Close the cable side of a small robot's upper arm against coolant (IP67) and knocks; 3,000 a year. Measured from the arm's lower joint (x to the rear, z along the arm), the seal face is bounded by tangent rounds: R41.7 at (22, 113.5), R100.7 at (-40, 165), R48.7 at (0, 225) and a hollow R51.3 at (-78.5, 160). Eight M4 threads lie at (0, 268), (-42.5, 229), (-22, 169), (-13.5, 105), (29, 78.5), (57.5, 116), (53, 181) and (39.5, 243), under a gasket squeezed to 0.8 mm. Behind the cover a cable loop bulges 13.2 mm out from the face near (5, 200). Nothing may stand more than 36 mm off the face, and users need two M4 threads, 25 mm apart, to clamp their own light hoses.

The cover is a shallow shell with a curved outline, and 3,000 a year pays for a die, so I cast it in A380 with 2.5 mm walls and 2° of draft on the sides. Its face is barrelled to a 500 mm radius and peaks 17 mm off the seal face. The inside is then at 14.5 mm, which clears the cable loop by 1.3 mm.

The screws lie only 5 to 6 mm inside the outline. A closed recess round an M4 head would leave a wall of 1 to 2 mm outside it, so each recess runs out through the side. The heads bear 8.5 mm above the rim.

Two bosses for the hose clamps end 2.5 mm above the face's crest. Their threads are 5.5 mm deep and stay blind, so no water gets in. After casting, the rim is skimmed flat for the gasket, the holes are drilled and tapped, and the cover is painted.

The part in CadQuery (millimetres):

```python
"""Near arm cover, on the cable side. x and z start at the arm's lower joint, and y at the arm's middle:
the arm's seal face lies at y = -74, and the cover's outside looks to -y."""

import math
import cadquery as cq


def slope(degrees):
    return math.tan(math.radians(degrees))


def disc(at, d):
    return [(*at, d / 2)]


UPPER_ARM_LENGTH = 225
DRAFT = 1
STOCK = 0.5  # on machined faces
COVER_WALL = 2.5
GASKET_GAP = 0.8  # the gasket, squeezed by a fifth: 1 N m on its M4 screws, 0.4 N m on M3
M = 4
PITCH = 0.7  # ISO metric
CLEARANCE = 4.5
HEAD = 7
ARM_RIM = 74
ARM_HALF = 91
ARM_EDGE = 8
ARM_CROWN = (12, 500)
ARM_BELLY = (22, 113.5, 43)
ARM_CHEEK = [ARM_BELLY, (-40, 165, 102), (0, UPPER_ARM_LENGTH, 50), (-78.5, 160, -50)]
ARM_SCREWS = [(0, 268), (-42.5, 229), (-22, 169), (-13.5, 105), (29, 78.5), (57.5, 116), (53, 181), (39.5, 243)]
ARM_LUGS = [(12, 175), (37, 175)]

# levels are measured outward from the arm's middle, toward -y
RIM = ARM_RIM + GASKET_GAP
SEAT = 8.5
LUG_TOP = ARM_HALF + 2.5


def bends(rounds, inset=0):
    """For each round of an outline: the first, middle and last point of its arc."""
    rounds = [(u, v, r - inset) for u, v, r in rounds]
    headings = [math.atan2(b[1] - a[1], b[0] - a[0]) + math.asin((a[2] - b[2]) / math.dist(a[:2], b[:2]))
                for a, b in zip(rounds, rounds[1:] + rounds[:1])]
    for k, (u, v, r) in enumerate(rounds):
        come, go = headings[k - 1], headings[k]
        turn = (go - come) % math.tau if r >= 0 else -((come - go) % math.tau)
        yield [(u + r * math.sin(h), v - r * math.cos(h)) for h in (come, come + turn / 2, go)]


def outline(rounds, level=0, inset=0):
    """The closed wire of an outline, at a level."""
    plane = cq.Workplane("XZ").workplane(offset=level)
    if len(rounds) == 1:
        u, v, r = rounds[0]
        return plane.moveTo(u, v).circle(r - inset).val()
    arcs = list(bends(rounds, inset))
    path = plane.moveTo(*arcs[0][0])
    for (_, middle, end), following in zip(arcs, arcs[1:] + arcs[:1]):
        path = path.threePointArc(middle, end).lineTo(*following[0])
    return path.close().val()


def drafted(rounds, start, end, draft=DRAFT, inset=0):
    """An outline drawn from start to end; it shrinks on the way by the draft, or grows if that is negative."""
    shrink = abs(end - start) * slope(draft)
    return cq.Solid.makeLoft([outline(rounds, start, inset), outline(rounds, end, inset + shrink)], True)


def crowned(side_wall, crown, height, edge):
    """A cover's body: its side wall closed by a barrelled face, with a rounded edge."""
    ridge, radius = crown
    barrel = cq.Workplane("XY", origin=(ridge, radius - height, -300)).circle(radius).extrude(900)
    return cq.Workplane(obj=side_wall).intersect(barrel).faces("<Y").edges().fillet(edge)


def toward_edge(rounds, at, r):
    """A round that runs out through the nearest side of an outline: a screw's open recess."""
    p = cq.Vector(at[0], 0, at[1])
    vertex = cq.Vertex.makeVertex(p.x, p.y, p.z)
    side = min(outline(rounds).Edges(), key=lambda e: e.distance(vertex))
    if side.geomType() == "CIRCLE":
        centre = side.arcCenter()
        foot = centre + (p - centre).normalized() * side.radius()
    else:
        start = side.startPoint()
        foot = start + (p - start).projectToLine(side.endPoint() - start)
    way = (foot - p).normalized() * ((foot - p).Length + 1)
    return [(*at, r), (at[0] + way.x, at[1] + way.z, r)]


def rim_of(rounds, level):
    """An outline as the draft has left it at its rim."""
    return [(u, v, r - level * slope(DRAFT)) for u, v, r in rounds]


ARM_EDGE_LINE = rim_of(ARM_CHEEK, ARM_RIM)


def arm_cover_body(wall):
    side_wall = drafted(ARM_EDGE_LINE, RIM - STOCK - bool(wall), ARM_HALF + 1, 2 * DRAFT, wall)
    return crowned(side_wall, ARM_CROWN, ARM_HALF - wall, ARM_EDGE - wall)


head = HEAD / 2 + 0.6

# outside, with the clamp lugs and the screws' recesses
skin = arm_cover_body(0)
for p in ARM_LUGS:
    skin = skin.union(drafted(disc(p, 2 * M + 2), LUG_TOP, LUG_TOP - M - 0.5, -5))
for p in ARM_SCREWS:
    skin = skin.cut(drafted(toward_edge(ARM_EDGE_LINE, p, head), RIM + SEAT, RIM + 32, -1.5 * DRAFT))

# room inside, less the walls round the recesses and the lugs' bosses
room = arm_cover_body(COVER_WALL)
for p in ARM_SCREWS:
    room = room.cut(drafted(toward_edge(ARM_EDGE_LINE, p, head + 1.8), RIM - 2, RIM + 32, -1.5 * DRAFT))
for p in ARM_LUGS:
    room = room.cut(drafted(disc(p, 2 * M), LUG_TOP - 2 * M - 2.5, LUG_TOP, -3 * DRAFT))

piece = skin.cut(room)

# rim
rim_plane = cq.Workplane("XZ").workplane(offset=RIM)
piece = piece.cut(rim_plane.rect(1400, 1400).extrude(-20))

# screw holes
piece = piece.cut(rim_plane.pushPoints(ARM_SCREWS).circle(CLEARANCE / 2).extrude(SEAT + 0.5))

# clamp threads
thread = 1.25 * M + 0.5
core = M - PITCH
depth = thread + 2 * PITCH
for x, z in ARM_LUGS:
    tap = (
        cq.Workplane("XY", origin=(x, -LUG_TOP, z))
        .polyline([
            (0, -0.6), (M / 2, -0.6), (M / 2, thread), (core / 2, thread),
            (core / 2, depth), (0, depth + core / 2 * slope(31)),
        ])
        .close()
        .revolve(360, (0, 0), (0, 1))
    )
    piece = piece.cut(tap)

result = piece
```
